At the foot of a cutting carriage's upright, this piece holds the torch arm and lets the operator tilt it for bevels. Datum: the point where the arm's axis (x) crosses the upright's (z, up), in mm.
- Upright: a foot 16.03 across and 10 long, with a 22 mm shoulder that rests at z 23; a 3 mm pin crosses it along y at z 17.5.
- Arm: a 22 mm spigot from x −15 to 29. It turns 60 degrees each way and is locked by hand, without tools.
- The spigot has a slot at x −8 for a 6 mm stop pin, which enters from the +y side and reaches to 8 from the axis.
- A dial 36 across turns with the arm from x 29 on; its ticks need a mark to be read against.
- Torque on the locked arm: 0.5 N m.
- Heat and spatter from below. 3,000 a year.

Two bores at right angles make a tee. I cast it in A380 with cores for both, then bore them to size: 22 mm through for the arm, and a 16 mm socket, 10.3 mm deep, for the upright.

The arm's barrel is 36 mm across, which leaves a 7 mm wall and matches the dial, so tick and mark meet on one surface. The mark is a shallow notch on top, at the dial's end.

A 4 mm slit runs the whole length underneath, where it does not weaken the upright's socket. An M6 wing screw crosses it in a lug, 24 mm below the axis. With 1,000 N in the screw, friction alone holds 1,000 x 0.15 x 11 mm x 2 = 3.3 N m, well over the 0.5 N m asked.

The socket's neck is 27 mm across, a 5.5 mm wall round the press fit. A reamed 3 mm hole through it takes the pin, and a 6 mm hole in the barrel's side the stop.

The model, in CadQuery:

```python
"""Bevel clamp."""

import cadquery as cq

DRAFT = 1.5  # degrees, on die castings
THREAD, CLEARANCE = 6, 6.6

CROSS_PIN = 3
SLIT = 4
TEE_D, TEE_X, TEE_TOP, TEE_SOCKET, SPIGOT_D = 36, (-15, 29), 23, 16, 22
TEE_LUG, TEE_LUG_HALF = (-4, -24), 10
UPRIGHT_PIN = TEE_TOP - 5.5
DIAL_NOTCH = (1, 0.4)
INDEX_L = 7
STOP_X = -8
STOP_D = 6

x0, x1 = TEE_X
x, z = TEE_LUG

# The barrel along x, both ends chamfered
barrel = (
    cq.Workplane("XZ")
    .polyline([
        (x0, 0),
        (x0, TEE_D / 2 - 1.5),
        (x0 + 1.5, TEE_D / 2),
        (x1 - 1.5, TEE_D / 2),
        (x1, TEE_D / 2 - 1.5),
        (x1, 0),
    ])
    .close()
    .revolve(360, (0, 0, 0), (1, 0, 0))
)

# The upright socket
socket = cq.Workplane("XY").circle(27 / 2).extrude(TEE_TOP).faces(">Z").edges().chamfer(1)

# The pinch lugs, drawn out both ways from the parting of the die
lug_corners = [(x - 9.5, 0), (x - 8, z - 8.5), (x + 8, z - 8.5), (x + 9.5, 0)]
lug_profile = cq.Sketch().polygon([*lug_corners, lug_corners[0]]).vertices().fillet(7)
lugs = (
    cq.Workplane("XZ")
    .placeSketch(lug_profile)
    .extrude(TEE_LUG_HALF, taper=DRAFT)
    .faces("<Y")
    .edges()
    .fillet(1)
    .mirror("XZ", union=True)
)

clamp = barrel.union(socket).union(lugs)

# Bores and slit
clamp = (
    clamp
    .cut(cq.Workplane("YZ", origin=(x0, 0, 0)).circle(SPIGOT_D / 2).extrude(50))
    .cut(cq.Workplane("XY", origin=(0, 0, TEE_TOP)).circle(TEE_SOCKET / 2).extrude(-10.3))
    .cut(cq.Workplane("XY").box(x1 - x0, SLIT, 40, centered=(False, True, False)).translate((x0, 0, -40)))
)

# Dial notch
cutter, depth = DIAL_NOTCH
clamp = clamp.cut(
    cq.Workplane("XY", origin=(x1, 0, TEE_D / 2 - depth))
    .slot2D(2 * INDEX_L + cutter, cutter)
    .extrude(1)
)

# Pinch screw: a clearance hole in the first lug and a thread in the second
pinch = cq.Workplane("XZ", origin=(x, 0, z))
clamp = (
    clamp
    .cut(pinch.circle(CLEARANCE / 2).extrude(TEE_LUG_HALF + 1.5))
    .cut(pinch.circle(THREAD / 2).extrude(-(TEE_LUG_HALF + 2)))
)

# Reamed holes for the cross pin and the stop
clamp = (
    clamp
    .cut(cq.Workplane("XZ", origin=(0, 0, UPRIGHT_PIN)).circle(CROSS_PIN / 2).extrude(15, both=True))
    .cut(cq.Workplane("XZ", origin=(STOP_X, TEE_D / 2 - 9, 0)).circle(STOP_D / 2).extrude(-(9 + 1.5)))
)

result = clamp
```
